Please design the belly of a toy quadcopter, which carries everything else. Datum: body centre, z = 0 at the joint with the top covers, nose to −y; mm.

- Outline: waist 69; four arms at 45°, 16.6 wide at 78 out; round pods, radius 17.5, centred 106 out.
- Rotor axes: 107.5 out. Drive ring Ø28 rests at z −3; its Ø25 gear and the pinion 14.1 inboard must be reachable from below.
- Screws from below, inboard of each rotor axis: 13 (±11 sideways), bearing at z −1; 25.2, at z 4; 55.5, at z 5.
- Lamp lens: 13 x 5.6, 41 inboard.
- Circuit board: screws on a 30.8 square, z −3.4.
- Skids: (±25, ±31), z −12.8.
- Cell: 25.5 x 43 x 8.5, centred at y −2, changed from below.
- Door: pin Ø1.5 at y −27.6, z −14.7; latch 10 wide, hooking at y 28.4, z −15.3.
- Camera socket: 3.6 x 7.8 x 6 at (−21.5, −8, −12).
- Switch handle: (17.4, 0), travel 2.
- Battery socket, on a loose lead: 6 x 3.6 x 7 at (−9.4, 22.4, −6); it comes down out of the bay with the cell.
- Arms to mark underneath, for clockwise propellers: toward (+x, −y) and (−x, +y).

Load: 50 N along any rotor axis. 200,000 a year.

One ABS moulding takes all these seats, so nothing between drives, board and cell has to be aligned at assembly. It parts at the rim; only the hinge holes need slides.

The wall is 0.9 mm. In the arms, tubes about 4.8 mm across rise from the floor to each screw's bearing height, so the screws clamp the covers and the drives against solid plastic. Tabs 1.5 mm high inside the rim locate the covers.

Each pod's floor is open round gear and pinion, with a skirt down to z −8.2, so a brush gets in.

The cell's bay is 27 mm wide and about 53 mm long. A 4 mm bridge across its front holds the cell's nose, and a ramp in the roof stops its tail, so the cell swings in and cannot slide lengthwise. The space behind it takes the folded lead and the latch. A window in the roof lets air from the bay up to the board.

The camera socket sits on a ledge between two snap hooks: the ledge takes a pull on the lead, the hooks the push of the plug.

The model, in FreeCAD:

```python
"""Lower shell."""

import math
import FreeCAD as App
import Part
from FreeCAD import Vector

ROTOR_PITCH = 152
ARM = ROTOR_PITCH / math.sqrt(2)
POD_R, POD_SET_IN = 17.5, 1.5
POD = ARM - POD_SET_IN
SEAM = 78
WALL = 0.9
DRAFT = 1
RIB_DRAFT = 0.6
SINK = 0.1  # a section's centre lies this share of its height past the rim, which gives the rim its draft
SKIN_ROWS = [  # along the arm, half width, height and fullness above the rim, depth and fullness below it
    (0, 23.5, 22, 2, 15, 3),
    (14, 23, 21.1, 2, 14.8, 3),
    (29, 20.4, 18.5, 1.9, 13.6, 3),
    (42, 15.5, 15.8, 1.8, 11.2, 2.8),
    (57, 11.5, 13.3, 1.8, 9, 2.6),
    (69, 9.3, 11.7, 1.9, 8, 2.5),
    (SEAM, 8.3, 10.9, 2, 7.6, 2.5),
    (82, 9.1, 10.8, 2.1, 7.5, 2.5),
    (86, 11.6, 11, 2.4, 7.4, 2.6),
    (91, 14.8, 11.5, 3, 7.4, 2.8),
    (97, 16.9, 11.9, 3.6, 7.4, 3),
    (POD, POD_R, 12, 4, 7.4, 3),
]
TAB_STATIONS, TAB_HIGH = (34, 60, 75), 1.5
PILOT, CLEAR, HEAD_ROOM, BOSS, TUBE = 1.1, 1.7, 3, 3, 4.8
FLOOR, SPIGOT, PILOT_DEEP = 1, 0.8, 5.2
POD_SCREWS, EAR_Z = [(-13, 11), (-13, -11)], (-1, 0)  # these clamp the carrier's ears between lower shell and cover
LAP_SCREW = (-25.2, 0)
LAP_Z = (4, 5)
ARM_SCREW, ARM_JOIN = (52 - ARM, 0), 5
ARM_JOINS = [(EAR_Z[0], POD_SCREWS), (LAP_Z[0], [LAP_SCREW]), (ARM_JOIN, [ARM_SCREW])]  # the heights at which the lower shell's screw tubes bear
MODULE = 0.3
PINION_TEETH = 12
GEAR_TEETH = 82
MOTOR_X = -MODULE * (PINION_TEETH + GEAR_TEETH) / 2 - 0.02
RING_R, RING_Z, RING_SEATS = (12.8, 14), (-3, -0.4), (50, -50)
OPENING_R = 14.1
SKIRT_Z = -8.2
LIGHT_X = -41
LIGHT_SIZE = (13, 5.6)
LIGHT_Z = (-10, -5.6)
PIP_D = 1.6
PIP_HIGH = 0.3
ARM_PIP = (-31, 0)
ROTORS = {  # left and right as one faces the nose: bearing of the arm, hand seen from above (1 anticlockwise), bearing of the blades
    "front left": (225, 1, 12),
    "front right": (315, -1, 14),
    "rear right": (45, 1, 12),
    "rear left": (135, -1, -26),
}
CELL, CELL_Y, CELL_Z = (25.5, 43, 8.5), -2, -15.6  # pouch 852540 with its protection board
BAY_HALF, BAY_Y, BAY_Z, ROOF_WINDOW_Y = 13.5, (-24, 29.2), (-16.5, -5.7), (-7, 9)
BRIDGE_Y, CELL_STOP = (BAY_Y[0], -20), CELL_Y + CELL[1] / 2 + 0.2  # the bay takes packs up to 43.5 long
HINGE_Y, HINGE_Z, HINGE_PIN, KNUCKLE, LUG = -27.6, -14.7, 1.5, 10, 2.8
KNUCKLE_R = 1.85
LATCH_WIDE = 10
CATCH_Y = 28.4
CATCH_Z = -15.3
SKID_X = 25
SKID_Y = 31
SKID_Z = -12.8
BOARD_Z = -3.4
BOARD_PITCH = 30.8
BOARD_SCREWS = [(x * BOARD_PITCH / 2, y * BOARD_PITCH / 2) for x in (-1, 1) for y in (-1, 1)]
SWITCH = (3.6, 8.6, 3.5)
SWITCH_TRAVEL = 2
SWITCH_AT = (17.4, 0, BOARD_Z - SWITCH[2])  # soldered under the flight board
CAMERA_SOCKET_AT, CAMERA_SOCKET, HOOK_WIDE, HOOK_BARB = (-21.5, -8, -12), (3.6, 7.8, 6), 2.6, 0.35
POWER_SOCKET_AT = (-9.4, 22.4, -6)
POWER_SOCKET = (6, 3.6, 7)

ORIGIN, X, Y, Z = Vector(0, 0, 0), Vector(1, 0, 0), Vector(0, 1, 0), Vector(0, 0, 1)


def joined(arcs):
    """A closed wire of arcs with straight lines between them."""
    edges = []
    for k, arc in enumerate(arcs):
        edges += [Part.makeLine(arcs[k - 1].Vertexes[1].Point, arc.Vertexes[0].Point), arc]
    return Part.Wire(edges)


def panel(x0, x1, y0, y1, corner=0):
    """The plan of a rectangle: a function that gives its wire at a height, narrowed by an inset."""
    def plan(z, inset=0):
        a, b, c, d = x0 + inset, x1 - inset, y0 + inset, y1 - inset
        if not corner:
            return Part.makePolygon([Vector(a, c, z), Vector(b, c, z), Vector(b, d, z), Vector(a, d, z), Vector(a, c, z)])
        r = corner - inset
        centres = ((b - r, d - r), (a + r, d - r), (a + r, c + r), (b - r, c + r))
        return joined([Part.makeCircle(r, Vector(x, y, z), Z, 90 * k, 90 * k + 90) for k, (x, y) in enumerate(centres)])

    return plan


def around(at, size, more=0.0):
    """The plan of a part of that size at that place, with a margin."""
    return panel(at[0] - size[0] / 2 - more, at[0] + size[0] / 2 + more, at[1] - size[1] / 2 - more, at[1] + size[1] / 2 + more)


def outline(*points):
    return Part.Face(Part.makePolygon([Vector(*point) for point in (*points, points[0])]))


def egg(x0, r0, x1, r1):
    """Two circles on the x axis and their common tangents."""
    angle = math.degrees(math.acos((r0 - r1) / (x1 - x0)))

    def plan(z, inset=0):
        return joined([Part.makeCircle(r0 - inset, Vector(x0, 0, z), Z, angle, 360 - angle),
                       Part.makeCircle(r1 - inset, Vector(x1, 0, z), Z, -angle, angle)])

    return plan


def lean(height, angle=DRAFT):
    return abs(height) * math.tan(math.radians(angle))


def drafted(plan, z0, z1, angle=DRAFT):
    """The plan extruded from z0 up or down to z1, narrowing by the draft."""
    if not angle:
        return Part.Face(plan(z0)).extrude(Vector(0, 0, z1 - z0))
    return Part.makeLoft([plan(z0), plan(z1, lean(z1 - z0, angle))], True, True)


def turned(points, *centres):
    """A half section of (radius, z) points revolved about an upright axis at each centre."""
    one = outline(*((r, 0, z) for r, z in points)).revolve(ORIGIN, Z, 360)
    return [one.translated(Vector(*at, 0)) for at in centres]


def posts(d, tip, root, *centres, angle=DRAFT):
    """Bosses or cored holes that are d across at the tip and widen by the draft to the root."""
    return turned([(0, tip), (d / 2, tip), (d / 2 + lean(root - tip, angle), root), (0, root)], *centres)


def holes(d, mouth, end, *centres, lead=0.2):
    """Straight holes with a lead-in at the mouth."""
    way = math.copysign(lead, end - mouth)
    return turned([(0, mouth), (d / 2 + lead, mouth), (d / 2, mouth + way), (d / 2, end), (0, end)], *centres)


def counterbores(join, mouth, *centres):
    """Clearance hole and room for the head of a screw that clamps a floor against the height join."""
    way = math.copysign(1, mouth - join)
    seat = join + way * FLOOR
    return turned([(0, join - way * 0.01), (CLEAR / 2, join - way * 0.01), (CLEAR / 2, seat), (HEAD_ROOM / 2, seat), (HEAD_ROOM / 2 + lean(mouth - seat), mouth), (0, mouth)], *centres)


def between(rows, s):
    """The sizes at s, on curves that pass through the rows and never overshoot them."""
    k = max(i for i, row in enumerate(rows[:-1]) if row[0] <= s)
    step = rows[k + 1][0] - rows[k][0]
    t = min((s - rows[k][0]) / step, 1)

    def slope(i, j):
        if i in (0, len(rows) - 1):
            return 0
        p, q = ((b[j] - a[j]) / (b[0] - a[0]) for a, b in (rows[i - 1:i + 1], rows[i:i + 2]))
        return 2 * p * q / (p + q) if p * q > 0 else 0

    return [rows[k][j] + (rows[k + 1][j] - rows[k][j]) * t * t * (3 - 2 * t) + step * t * (1 - t) * ((1 - t) * slope(k, j) - t * slope(k + 1, j)) for j in range(1, len(rows[0]))]


def skin_height(u, v, side):
    """Height of the upper (1) or lower (-1) skin, u along one pair of arms and v along the other; the arms blend at the waist."""
    s = (u**4 + v**4) ** 0.25 + 1e-9
    half, *sizes = between(SKIN_ROWS, s)
    high, full = sizes[:2] if side > 0 else sizes[2:]
    return side * high * (math.sqrt(max(SINK**2 + (1 + 2 * SINK) * (1 - abs(u * v / s / half) ** full), 0)) - SINK)


def rim_point(station):
    """Where the section at that station meets the rim. Sections fan from the waist round to square across the neck."""
    sweep = math.cos(math.pi / 2 * min(station / SEAM, 1)) ** 2
    inside, outside = 0, 30
    for _ in range(40):
        v = (inside + outside) / 2
        inside, outside = (v, outside) if skin_height(station + sweep * v, v, 1) > 0 else (inside, v)
    return Vector(station + sweep * v, v, 0)


def skin_section(station, inset):
    """The curve from the arm's ridge down to the rim, inset below the skin."""
    ridge, rim, steps, last = Vector(station, 0, 0), rim_point(station), 10, math.acos(SINK)

    def point(k):
        at = ridge + (rim - ridge) * (math.sin(last * k / steps) / math.sin(last))
        u, v = at.x, at.y
        fall = [(skin_height(u - a, v - b, -1) - skin_height(u + a, v + b, -1)) / 2e-4 for a, b in ((1e-4, 0), (0, 1e-4))]
        place = Vector(u, v, skin_height(u, v, -1)) + Vector(*fall, 1).normalize() * inset
        return Vector(POD if station == POD else place.x, place.y, place.z)

    points, ways = [point(k) for k in range(steps + 1)], [(point(k + 0.01) - point(k - 0.01)) * 50 for k in (0, steps)]
    points[-1] = points[-1] - ways[1] * (points[-1].z / ways[1].z)

    # poles of the cubic spline that passes through the points at whole parameters and has these end tangents
    poles = [points[0], points[0] + ways[0] * (1 / 3), *points[1:-1], points[-1] - ways[1] * (1 / 3), points[-1]]
    for _ in range(40):
        for k in range(1, steps):
            before, after = 1 / 4 if k == 1 else 1 / 6, 1 / 4 if k == steps - 1 else 1 / 6
            poles[k + 1] = (points[k] - poles[k] * before - poles[k + 2] * after) * (1 / (1 - before - after))
    curve = Part.BSplineCurve()
    curve.buildFromPolesMultsKnots(poles, [4] + [1] * (steps - 1) + [4], [float(k) for k in range(steps + 1)], False, 3)
    return curve.toShape()


def sewn(faces):
    shape = Part.Compound(faces)
    shape.sewShape()
    return shape


def skin(inset=0.0):
    """Lower half of the body as one solid, arms along x and y: a lofted flank, its mirror image and the revolved end of the pod, four times."""
    sections = [skin_section(POD * (k / 36), inset) for k in range(37)]
    flank = Part.makeLoft([Part.Wire([section]) for section in sections], False, False, False, 8).Faces[0]
    arm = [flank, flank.mirror(ORIGIN, Y), sections[-1].revolve(Vector(POD, 0, 0), Vector(0, 0, -1), 180)]
    faces = [face.rotated(ORIGIN, Z, 90 * k) for k in range(4) for face in arm]
    rim = [edge for edge in sewn(faces).Edges if edge.Length > 1 and abs(edge.CenterOfMass.z) < 1e-3]
    return Part.makeSolid(sewn([*faces, Part.Face(Part.Wire(Part.sortEdges(rim)[0]))]))


def polar(bearing, radius=0):
    """The place at that bearing and radius, x pointing outwards."""
    turn = App.Rotation(Z, bearing)
    return App.Placement(turn.multVec(Vector(radius, 0, 0)), turn)


def placed(shapes, places):
    """A copy of all the shapes at each place."""
    return [shape.transformed(place.toMatrix()) for place in places for shape in shapes]


def on_each_arm(*shapes):
    return placed(shapes, [polar(bearing, ARM) for bearing in (45, 135, 225, 315)])


def tab_places():
    """Places on the rim of one arm, x pointing into the shell."""
    places = [App.Placement(rim_point(0) - Vector(ARM, 0, 0), App.Rotation(Z, 225))]
    for way in (1, -1):
        places.append(App.Placement(Vector(-POD_SET_IN, way * POD_R, 0), App.Rotation(Z, -90 * way)))
        for station in TAB_STATIONS:
            at, along = rim_point(station), rim_point(station + 0.1) - rim_point(station - 0.1)
            places.append(App.Placement(Vector(at.x - ARM, way * at.y, 0), App.Rotation(Z, way * (math.degrees(math.atan2(along.y, along.x)) - 90))))
    return places


def light_plan(more=0.0):
    reach, r = (LIGHT_SIZE[0] - LIGHT_SIZE[1]) / 2, LIGHT_SIZE[1] / 2 + more
    return egg(LIGHT_X - reach, r, LIGHT_X + reach, r)


def gear_opening(more=0.0):
    return egg(MOTOR_X, 4 + more, 0, OPENING_R + more)


def bay_plan(more=0.0):
    return panel(-BAY_HALF - more, BAY_HALF + more, BAY_Y[0] - more, BAY_Y[1] + more, 1 + more)


def bay_part(more, y0, y1, z0, z1):
    """The drafted plan of the bay between y0 and y1."""
    return drafted(bay_plan(more), z0, z1).common(drafted(panel(-20, 20, y0, y1), z0, z1))


def bridge_window():
    return bay_part(0.22, BRIDGE_Y[0] - 1, BRIDGE_Y[1] + 0.3, BAY_Z[1] + 1.5, BAY_Z[0] + WALL)


def roof_window(more=0.0):
    """Lets air from the door's vents up past the cell to the flight board."""
    return panel(1.5 - BAY_HALF - more, BAY_HALF - 1.5 + more, ROOF_WINDOW_Y[0] - more, ROOF_WINDOW_Y[1] + more, 2)


def catch_window():
    return drafted(panel(-LATCH_WIDE / 2 - 0.4, LATCH_WIDE / 2 + 0.4, CATCH_Y - 2, BAY_Y[1] + 0.1), BAY_Z[1] + 1.5, CATCH_Z)


def hook_windows():
    """Under the barbs that hold the camera's socket."""
    (x, y, z), (_, long, high) = CAMERA_SOCKET_AT, CAMERA_SOCKET
    return [drafted(around((x, y + way * (long / 2 - 0.7)), (HOOK_WIDE + 0.2, 1.6)), z + high + 0.05, z - 4, 0) for way in (1, -1)]


def socket_seat():
    """A ledge takes the pull on the camera's socket, and two snap hooks the push of its plug."""
    (x, y, z), (wide, long, high) = CAMERA_SOCKET_AT, CAMERA_SOCKET
    face, barb, top = long / 2 + 0.1, long / 2 - HOOK_BARB, high + 0.05
    profile = [(face, 0), (face + WALL + 0.1, 0), (face + WALL - 0.1, top + 1.5), (face + 0.2, top + 1.5), (barb, top + 0.3), (barb, top), (face, top)]
    hook = outline(*((-HOOK_WIDE, *point) for point in profile)).extrude(X * (2 * HOOK_WIDE))
    hook = hook.common(drafted(around((0, 0), (HOOK_WIDE, 20)), 0, 10, RIB_DRAFT))
    base = drafted(around((0, 0), (wide, long), WALL + 0.25), -4, 0.3)
    ledge = drafted(around((0, 0), (wide + 2 * WALL + 0.3, long - 2.4)), 0, 2.8)
    seat = base.multiFuse([ledge, hook, hook.mirror(ORIGIN, Y)])
    seat = seat.cut(drafted(around((0, 0), (wide, long), 0.1), 0, 4, 0))
    return seat.translated(Vector(x, y, z))


def hinge_bore(d, x0, x1):
    return Part.makeCylinder(d / 2, x1 - x0, Vector(x0, HINGE_Y, HINGE_Z), X)


skid_screws = [(x * SKID_X, y * SKID_Y) for x in (-1, 1) for y in (-1, 1)]
tabs = tab_places()

ring_seat = drafted(panel(RING_R[0], 20, -0.55, 0.55), -9, 1, RIB_DRAFT)
ring_seat = ring_seat.cut(outline((0, -1, RING_Z[0]), (OPENING_R, -1, RING_Z[0]), (OPENING_R + 0.05, -1, -0.6), (OPENING_R + 0.8, -1, 1.1), (0, -1, 1.1)).extrude(Y * 2))

arm_inside = posts(TUBE, EAR_Z[0], -16, *POD_SCREWS)
arm_inside.append(drafted(light_plan(WALL + 0.15), -13, LIGHT_Z[1]))
arm_inside += placed([ring_seat], [polar(bearing) for bearing in RING_SEATS])
arm_inside += placed([drafted(panel(-1, 2.4, -0.55, 0.55), -9, 1, RIB_DRAFT)], tabs)

# the bay's walls, posts for the board and the skids, the seat of the camera's socket
middle = [bay_part(WALL, BRIDGE_Y[1], 40, BAY_Z[0], BAY_Z[1] + WALL),
          bay_part(WALL + 0.25, -40, BRIDGE_Y[1] + 0.6, BAY_Z[0], CELL_Z + CELL[2] * 0.6)]
middle += posts(BOSS + 0.2, BOARD_Z, -16, *BOARD_SCREWS) + posts(BOSS, SKID_Z + PILOT_DEEP + WALL, -16, *skid_screws)
middle.append(socket_seat())

# the cell's nose goes under a bridge and its tail swings in before a ramp; a ledge takes the door's latch
bay = drafted(bay_plan(), *BAY_Z).cut([
    drafted(panel(-20, 20, BRIDGE_Y[0] - 1, BRIDGE_Y[1]), BAY_Z[0], BAY_Z[0] + WALL, 0),
    drafted(panel(-LATCH_WIDE / 2 - 0.2, LATCH_WIDE / 2 + 0.2, CATCH_Y, 35), BAY_Z[0], CATCH_Z, 0),
    outline((-5, CELL_STOP - 0.3, BAY_Z[1]), (-5, CELL_STOP + 1.1, BAY_Z[1]), (-5, CELL_STOP + 1, BAY_Z[1] - 2.2), (-5, CELL_STOP + 0.4, BAY_Z[1] - 2.2)).extrude(X * 10),
])
openings = [drafted(around(CAMERA_SOCKET_AT, CAMERA_SOCKET, 0.1), CAMERA_SOCKET_AT[2], CAMERA_SOCKET_AT[2] + 4, 0), drafted(around(CAMERA_SOCKET_AT, CAMERA_SOCKET, -0.3), CAMERA_SOCKET_AT[2], -16, 0),
            drafted(around(SWITCH_AT, (2, 2 + SWITCH_TRAVEL)), SWITCH_AT[2], -16, 0), drafted(around(POWER_SOCKET_AT, POWER_SOCKET, 0.6), BAY_Z[1] - 0.5, BAY_Z[1] + 1.5, 0),
            drafted(roof_window(), BAY_Z[1] - 0.5, BAY_Z[1] + 1.5, 0), *hook_windows()]
pilots = holes(PILOT, BOARD_Z, BOARD_Z - PILOT_DEEP - 1, *BOARD_SCREWS) + holes(PILOT, SKID_Z, SKID_Z + PILOT_DEEP, *skid_screws) + [hinge_bore(HINGE_PIN - 0.01, -KNUCKLE, KNUCKLE)]
arm_holes = [bore for join, centres in ARM_JOINS for bore in counterbores(join, -16, *centres)] + [drafted(light_plan(), -4, -14, 0)]

# screw tubes and locating tabs that stand above the rim; the tubes reach down into the middle of the wall
under = Part.makeBox(60, 20, 20, Vector(-80, -10, -21)).cut(skin(WALL / 2).translated(Vector(-ARM, 0, 0)))
lap_tube, arm_tube = [tube.cut(under) for top, at in ((LAP_Z[0], LAP_SCREW), (ARM_JOIN + SPIGOT, ARM_SCREW)) for tube in posts(TUBE - 2 * lean(top), top, -16, at)]
arm_tube = arm_tube.cut(holes(BOSS + 0.3, ARM_JOIN + SPIGOT, ARM_JOIN, ARM_SCREW, lead=0.15))
above = [lap_tube, arm_tube] + placed([drafted(panel(WALL + 0.2, 2.25, -0.42, 0.42), 0, TAB_HIGH, 7)], tabs)

room = skin(WALL).rotated(ORIGIN, Z, 45)
room = room.multiFuse(on_each_arm(drafted(gear_opening(lean(SKIRT_Z + 2.5)), -2.5, SKIRT_Z - 0.5)))
room = room.cut(on_each_arm(*arm_inside))
room = room.cut(middle)

lug_r = HINGE_Z - BAY_Z[0] - 0.05
lug_arc = Part.Arc(Vector(0, HINGE_Y - lug_r, HINGE_Z), Vector(0, HINGE_Y - lug_r * math.sqrt(0.5), HINGE_Z - lug_r * math.sqrt(0.5)), Vector(0, HINGE_Y, HINGE_Z - lug_r)).toShape()
lug_lines = Part.makePolygon([
    Vector(0, HINGE_Y, HINGE_Z - lug_r),
    Vector(0, BAY_Y[0] - 0.5, BAY_Z[0] + 0.05),
    Vector(0, BAY_Y[0] - 0.5, -5),
    Vector(0, HINGE_Y - 1.95, -5),
    Vector(0, HINGE_Y - lug_r, HINGE_Z),
])
lug = Part.Face(Part.Wire([lug_arc, *lug_lines.Edges])).extrude(X * KNUCKLE)
lug = lug.common(drafted(panel(KNUCKLE / 2, KNUCKLE / 2 + LUG + 0.4, -40, 0), -4, -18))

pip = posts(PIP_D, skin_height(ARM + ARM_PIP[0], 0, -1) - PIP_HIGH, -7, ARM_PIP, angle=10)
shell = skin().rotated(ORIGIN, Z, 45)
shell = shell.multiFuse(on_each_arm(drafted(gear_opening(WALL + 0.15), -1.5, SKIRT_Z)))
shell = shell.multiFuse([
    drafted(bay_plan(WALL + lean(13)), BAY_Z[0] + 13, BAY_Z[0]),
    *posts(5.6, SKID_Z, -5, *skid_screws),
    lug,
    lug.mirror(ORIGIN, X),
    *placed(pip, [polar(bearing, ARM) for bearing, hand, _ in ROTORS.values() if hand < 0]),
    drafted(panel(-KNUCKLE / 2 - 1, KNUCKLE / 2 + 1, HINGE_Y + KNUCKLE_R - 0.05, BAY_Y[0]), -6, BAY_Z[0]),  # stop of the open door
])
shell = shell.cut(room)
shell = shell.multiFuse(on_each_arm(*above))
shell = shell.cut(on_each_arm(*arm_holes) + [bay, bridge_window(), catch_window()] + openings + pilots)

result = shell.removeSplitter()
Part.show(result)
```
